Each arm of our six-rotor drone is rooted in a tube that two ribs hold between the frame's plates. You have the rib nearer the centre.

The plates' facing sides are 48.5 mm apart; heights count from the lower one. Both have 3.4 mm holes 18.5 mm to each side of the rib's centre. The tube is 34.925 mm across with a 0.9 mm wall. Its axis passes the rib's mid-plane 19.8 mm up and rises 7° outward. The tube must not turn or slide: it has a 3.1 mm hole in its upper wall, on the rib's upright centre line. Thin webs to the next rib lie against both side edges, 44.45 mm apart.

A rotor pulls up with 75 N, 827 mm out along the tube; the next rib is 68.5 mm out, so the tube presses down here with 830 N. Keep it light. 600 a year.

830 N over the tube's seat is little: 830 / (34.9 x 6.35) = 3.7 MPa. So a block of 6061-T6 only 6.35 mm thick will do, milled to 44.45 x 48.5 mm to fill the space between webs and plates.

The seat is bored at 7° to 35.3 mm, which leaves 0.19 mm all round for adhesive. Under the bore 1.6 to 2.4 mm of metal remains; the lower plate backs it against the downward load.

Two M3 threads, 8 mm deep, enter from the top and two from the bottom, 37 mm apart. They stand in the corners, where the bore curves away from them.

A 3.03 mm hole runs 14 mm down the centre line from the top. A bonded 3 mm dowel in it passes 11 mm of rib and then the tube's wall, and so fixes both the tube's turn and its depth while the adhesive sets and after.

CAD program (build123d, mm):

```python
"""Inner rib. Its dowel clocks the tube and sets the tube's depth."""

import math
from build123d import *

UP, DOWN = (Align.CENTER, Align.CENTER, Align.MIN), (Align.CENTER, Align.CENTER, Align.MAX)
CUT = Mode.SUBTRACT
SIDES = (1, -1)


def sin(degrees):
    return math.sin(math.radians(degrees))


def cos(degrees):
    return math.cos(math.radians(degrees))


SHEET = 1.52
PITCH = {3: 0.5, 4: 0.7, 5: 0.8}
TAP_DRILL = {3: 2.5, 4: 3.3, 5: 4.2}
ARM_Z, DIHEDRAL = 371, 7
PIN_HOLE = 3.03
RIB_PIN_L = 14
FLOOR_Z = 356
BUSH_H = 5
LOWER_Z = FLOOR_Z + BUSH_H
DECK_Z = LOWER_Z + SHEET
RIB_H, RIB_W, RIB_T, RIB_SCREWS, RIB_RADII = 48.5, 44.45, 6.35, 37, (92, 160)
RIB_SEAT = 35.3
FLIP = Rot(180, 0, 0)


def tapped(places, size, depth):
    """Cuts blind threads down from the places, with the tap drill's run-out."""
    with Locations(*places):
        Cylinder(size / 2, depth, align=DOWN, mode=CUT)
        Cylinder(TAP_DRILL[size] / 2, depth + 3 * PITCH[size], align=DOWN, mode=CUT)


RIB_THREAD = 8
RIB_TAPS = [Pos(0, s * RIB_SCREWS / 2, z) * turn for z, turn in ((RIB_H, Rot()), (0, FLIP)) for s in SIDES]


def rib_bore_z(radius):
    return ARM_Z + radius * sin(DIHEDRAL) / cos(DIHEDRAL) - DECK_Z


def socket_rib(radius):
    with BuildPart() as rib:
        Box(RIB_T, RIB_W, RIB_H, align=UP)
        with Locations(Pos(0, 0, rib_bore_z(radius)) * Rot(0, 90 - DIHEDRAL, 0)):
            Cylinder(RIB_SEAT / 2, 3 * RIB_T, mode=CUT)
        tapped(RIB_TAPS, 3, RIB_THREAD)
    return rib.part


with BuildPart() as rib:
    add(socket_rib(RIB_RADII[0]))
    with Locations((0, 0, RIB_H)):
        Cylinder(PIN_HOLE / 2, RIB_PIN_L, align=DOWN, mode=CUT)

result = rib.part
```
